Design the foot by which a robot arm bolts to its chest. From the arm's axis, x up, the chest has M10 threads at x ±115, y ±125, and M5 threads at y 143, x ±16, ±48 and ±80. On the other side stand four 16 mm pillars with M6 end threads, on a 240 mm circle at 52°, 128°, 232° and 308° from x, inside a closed drum of 270 mm diameter. The chest screws must be reachable with the drum on. A supply socket with a 44 mm body and four M3 screws on a 39.7 mm square mounts from the chest side. Before it goes in, a 5 mm hexagon key must reach screws on a 40 mm circle through the same opening. A second arm is mounted square to this one, and both mounting faces lie 160 mm from where the axes cross. Tipping load is 240 Nm; four feet a year.

Flat and stiff, with every hole made from the chest side, this is a milled plate of 6061, 15 mm thick. The pillar screws enter from the chest side with their heads sunk 7 mm, so the foot sits flat and 8 mm of metal stays under each head.

All chest screws lie outside the drum: the M5 heads clear it by more than 4 mm. The width of 316 mm leaves 15 mm from the M5 row to the edge and stops 2 mm short of the second arm's mounting plane.

The central opening is 46 mm. A 5 mm key on the 40 mm circle sweeps out to 22.9 mm radius, so it just passes, and the socket body follows. A larger hole would eat into the 3.6 mm left beside the M3 threads, which are blind and 8 mm deep.

The model, in build123d:

```python
"""Base plate."""

import math
from build123d import *

LEAD_IN = 0.5
PITCH = {2: 0.4, 2.5: 0.45, 3: 0.5, 4: 0.7, 5: 0.8, 6: 1, 8: 1.25, 10: 1.5}
CLEARANCE = {2: 2.4, 2.5: 2.9, 3: 3.4, 4: 4.5, 5: 5.5, 6: 6.6, 8: 9, 10: 11}
COUNTERBORE = {2: 4.4, 2.5: 5.2, 3: 6.5, 4: 8, 5: 10, 6: 11}
DRILL_POINT = 118
Z = Vector(0, 0, 1)
CHEST_H = 276
ARM_BOLTS = (230, 250)  # four M10
PROW_SCREWS, PROW_PITCH, PROW_Y = 6, 32, 143  # a row of M5 down each arm's front edge
SOCKET_SCREWS = 39.7
SOCKET_PORT = 46  # passes the key for the screws on the 40 mm circle
BASE_PLATE_T = 15
BASE_PLATE_W = 316
PILLAR_CIRCLE = 240
PILLAR_ANGLES = (52, 128, 232, 308)


def polar(radius, angle, z=0):
    return Vector(radius * math.cos(math.radians(angle)), radius * math.sin(math.radians(angle)), z)


def corners_of(width, depth, z=0, about=(0, 0)):
    return [Vector(about[0] + i * width / 2, about[1] + j * depth / 2, z) for i in (-1, 1) for j in (-1, 1)]


SHARP = "only deburred"


def broken(steps, edge=LEAD_IN):
    """The outline (diameter, z) of a turned piece, as (radius, z) with its square outside corners chamfered, but for those that are marked SHARP."""
    points = [Vector(d / 2, z) for d, z, *_ in steps]
    sense = math.copysign(1, sum(a.cross(b).Z for a, b in zip(points, points[1:] + points[:1])))
    out = []
    for step, before, here, after in zip(steps, points[-1:] + points, points, points[1:] + points[:1]):
        a, b = before - here, after - here
        size = math.floor(10 * min(edge, a.length / 4, b.length / 4) + 1e-6) / 10
        square = abs(a.dot(b)) < 1e-6 and b.cross(a).Z * sense > 0 and here.X > 0 and SHARP not in step
        out += [here + a.normalized() * size, here + b.normalized() * size] if square and size else [here]
    return [(round(p.X, 4), round(p.Y, 4)) for p in out]


def section(steps, edge=LEAD_IN):
    """The half section of a turned piece, to revolve about z."""
    return Face(Wire.make_polygon([(r, 0, z) for r, z in broken(steps, edge)]))


def cut(spots, way, steps):
    """Takes a turned shape (diameter, depth) out of the piece at each spot, going in along way."""
    tool = Solid.revolve(section(steps, 0), 360, Axis.Z)
    add([Plane(spot, z_dir=way) * tool for spot in spots], mode=Mode.SUBTRACT)


def point_of(d):
    return d / 2 / math.tan(math.radians(DRILL_POINT / 2))


def through(spots, way, d, depth):
    cut(spots, way, [(0, 0), (d, 0), (d, depth), (0, depth)])


def tapped(spots, way, m, depth):
    """A blind thread, drilled three pitches deeper."""
    core, end = m - PITCH[m], depth + 3 * PITCH[m]
    cut(spots, way, [(0, 0), (m, 0), (m, depth), (core, depth), (core, end), (0, end + point_of(core))])


def counterbored(spots, way, m, depth, sunk):
    cut(spots, way, [(0, 0), (COUNTERBORE[m], 0), (COUNTERBORE[m], sunk), (CLEARANCE[m], sunk), (CLEARANCE[m], depth), (0, depth)])


PROW_SPOTS = [Vector((k - (PROW_SCREWS - 1) / 2) * PROW_PITCH, PROW_Y) for k in range(PROW_SCREWS)]
PILLARS = [polar(PILLAR_CIRCLE / 2, angle) for angle in PILLAR_ANGLES]

with BuildPart() as part:
    with BuildSketch():
        RectangleRounded(CHEST_H, BASE_PLATE_W, 6)
        Circle(SOCKET_PORT / 2, mode=Mode.SUBTRACT)
    extrude(amount=BASE_PLATE_T)
    tapped(corners_of(SOCKET_SCREWS, SOCKET_SCREWS), Z, 3, 8)
    through(corners_of(*ARM_BOLTS), Z, CLEARANCE[10], BASE_PLATE_T)
    through(PROW_SPOTS, Z, CLEARANCE[5], BASE_PLATE_T)
    counterbored(PILLARS, Z, 6, BASE_PLATE_T, 7)

result = part.part
```
